A head plate closes the top of a lift mast and carries the chain wheels. It rests on the ends of two upright channels, so the chains' pull goes straight down into them. What is missing is the piece that keeps the plate in place on each upright, and lets a fitter take it off to remove the carriage. The upright's outer face is 60 mm wide and 3 mm thick, with two 6.6 mm holes on its middle line, 18 and 45 mm below the plate's underside. The plate reaches 10 mm beyond that face. When the carriage runs into its upper stops, each side may be jolted upward with 700 N. Six hundred are needed a year.

Since the uprights take the chain pull, this lug only has to locate the head and hold it against a jolt. A flat tab, welded under the head plate and lying on the upright's outer face, does that without adding anything inside the roller track but two nuts.

It is 5 mm S235, laser-cut, 60 mm wide and 60 mm long. The width equals the upright's, which gives a long weld and no step at the edges. The length leaves nearly 12 mm of plate below the lower hole. Through a hole, 700 N acts on 53 × 5 mm, under 3 MPa; weld length and screw spacing set the size.

The two 6.6 mm holes match the upright's for M6 screws. Both lower corners are rounded to 8 mm, as they stand out where hands guide the head down.

The part in CadQuery (millimetres):

```python
"""Head lug."""

import cadquery as cq

CLEAR = {3: 3.4, 4: 4.5, 5: 5.5, 6: 6.6, 8: 9, 10: 11}  # clearance holes
PLATE, WEB = 10, 5  # the two thicknesses of frame and mast
MAST_TOP = 2500
CHANNEL_D = 60
HEAD_Z = MAST_TOP - PLATE
HEAD_SCREWS_Z = (2445, 2472)
HEAD_LUG_H = 60


result = (
    cq.Workplane("XY")
    .box(CHANNEL_D, HEAD_LUG_H, WEB, centered=(True, True, False))
    .translate((0, -HEAD_LUG_H / 2, 0))
    .edges("|Z and <Y")
    .fillet(8)
    .cut(
        cq.Workplane("XY")
        .pushPoints([(0, z - HEAD_Z) for z in HEAD_SCREWS_Z])
        .circle(CLEAR[6] / 2)
        .extrude(WEB)
    )
)
```
